I need the sliding pad for the mouth of a telescopic boom, one above and one below the inner tube, so 80 a year.

The outer tube is 138 mm high inside and the inner tube 120 mm outside, which leaves 9 mm a side. The inner tube's top and bottom are flat over 48 mm of their width. With 300 kg of glass at full reach the lower pad carries 55 kN, while the tube slides at about 30 mm/s. A 1 mm shim behind the pad takes up tube tolerances, and 0.2 mm of play should remain.

Steel stops 6 mm high will be fitted round whatever outline you choose. Keep it within 64 mm along the boom and 60 mm across. Grease arrives through the outer wall at the lower pad's centre. The mouth is open to rain and dust.

Pressure decides the outline. Only the 48 mm flat of the tube bears, so a 60 mm long pad has 2,880 mm² at work and sees 19 MPa under 55 kN. Greased polyamide PA6 takes that at a crawl, and it is kind to a painted steel tube. I make the pad 54 mm wide, so that it covers the flat with 3 mm to spare each side.

Nine millimetres of gap, less 1 mm of shim and 0.2 mm of play, leaves 7.8 mm of thickness. The pad then stands 2.8 mm proud of the 6 mm stops, and that is what can wear before steel meets steel.

At a friction of 0.1 the tube drags the pad with 5.5 kN. Its square ends pass that to the stops at about 20 MPa, so the pad needs no screws of its own.

A 5 mm hole in the centre lets the grease through. The pads are slices sawn off 60 x 54 mm bar, so a tight pair of tubes simply gets a thinner slice.

The model, in CadQuery:

```python
"""Wear pad."""

import cadquery as cq

PAD_L = 60
PAD_W = 54
PAD_T = 7.8
GREASE_WAY = 5

result = cq.Workplane("XY").box(PAD_L, PAD_W, PAD_T).faces(">Z").workplane().hole(GREASE_WAY)
```
